Two folding blades are carried between an upper and a lower plate at the top of a quadcopter's rotor shaft; this is the lower plate. With heights from the arm's underside, the shaft has a shoulder at 13.8 mm and above it a knurled tip of 1.3 mm diameter up to 17.3 mm. The arm's roof is at 16 mm, with a well 5.6 mm across whose floor is at 13.5 mm. The upper plate's underside is at 21.4 mm, its central boss comes down to 20.9 mm, and its two 2.4 mm pins, 6 mm either side of the axis, reach down to 18.45 mm. The blades' eyes are 1.64 mm thick and must swing freely when the 1.4 mm centre screw is tight. At 7,650 rpm each blade pulls outward with about 10 N. 800,000 a year.

The upper plate has to turn with this one, so its pins enter 2.55 mm holes here by 1.15 mm. With 0.075 mm of play all round, the holes back the pins only when a blade strikes something. The steady 10 N is carried at each pin's root, with 10 x 0.9 / (π x 2.4³ / 32) = 6.6 MPa.

A post in the middle rises to 20.9 mm and meets the upper plate's boss. The screw clamps post against boss, and the gap for the blades stays 1.8 mm, 0.16 mm more than their eyes, however tight it is.

Below, a 4.4 mm neck goes down into the arm's well and stops on the shaft's shoulder. Its 1.287 mm bore is pressed onto the knurled tip; above that a 1.1 mm pilot takes the screw. The plate is 20 x 8 mm with round ends and 1.3 mm thick. ABS moulds all this in one piece, parted at the face under the blades, and holds a tapping screw well.

CAD program (FreeCAD, mm):

```python
"""Hub."""

import math
import FreeCAD as App
import Part
from FreeCAD import Vector

DRAFT = 1.0
SLIP = 0.15  # seats of what is slipped in or glued
BITE = 0.01  # interference under a knurl, as a share of the diameter
SMALL_PILOT = 1.1
SHAFT_TIP_D = 1.3
SHAFT_Z = (1.3, 13.8, 17.3)
HUB_L, HUB_W, PIN_X, PIN_D, NECK_D = 20.0, 8.0, 6.0, 2.4, 4.4
HUB_Z = (18.3, 19.6, 21.4, 23.2)  # faces of the lower and the upper plate
HUB_JOINT_Z = 20.9


def oblong(width, length, z):
    r = length / 2
    x = width / 2 - r
    return Part.Wire([
        Part.LineSegment(Vector(-x, -r, z), Vector(x, -r, z)).toShape(),
        Part.Arc(Vector(x, -r, z), Vector(x + r, 0, z), Vector(x, r, z)).toShape(),
        Part.LineSegment(Vector(x, r, z), Vector(-x, r, z)).toShape(),
        Part.Arc(Vector(-x, r, z), Vector(-x - r, 0, z), Vector(-x, -r, z)).toShape(),
    ])


def draw(d, start, end, draft, x=0.0):
    """Makes a round boss between two levels; it narrows toward the end by its draft."""
    way, height = math.copysign(1, end - start), abs(end - start)
    return Part.makeCone(d / 2, d / 2 - height * math.tan(math.radians(draft)), height,
                         Vector(x, 0, start), Vector(0, 0, way))


def cut(d, start, end, x=0.0):
    return Part.makeCylinder(d / 2, end - start, Vector(x, 0, start))


inset = (HUB_Z[1] - HUB_Z[0]) * math.tan(math.radians(2))
hub = Part.makeLoft([
    oblong(HUB_L - 2 * inset, HUB_W - 2 * inset, HUB_Z[0]),
    oblong(HUB_L, HUB_W, HUB_Z[1]),
], True, True)
hub = hub.makeFillet(0.4, [e for e in hub.Edges if abs(e.CenterOfMass.z - HUB_Z[0]) < 0.01])

hub = hub.multiFuse([
    draw(NECK_D, HUB_Z[0], SHAFT_Z[1], DRAFT),
    draw(PIN_D + 2.3, HUB_Z[0], HUB_Z[0] - 0.9, 8, PIN_X),
    draw(PIN_D + 2.3, HUB_Z[0], HUB_Z[0] - 0.9, 8, -PIN_X),
    draw(NECK_D - 0.4, HUB_Z[1], HUB_JOINT_Z, DRAFT),  # keeps the plates apart, so that the blades stay free
]).removeSplitter()

for x in (PIN_X, -PIN_X):
    hub = hub.cut(cut(PIN_D + SLIP, SHAFT_Z[1], HUB_Z[2], x))
hub = hub.cut(cut(SHAFT_TIP_D * (1 - BITE), SHAFT_Z[1], SHAFT_Z[2]))
hub = hub.cut(cut(SMALL_PILOT, SHAFT_Z[2], HUB_Z[2]))

result = hub
Part.show(result)
```
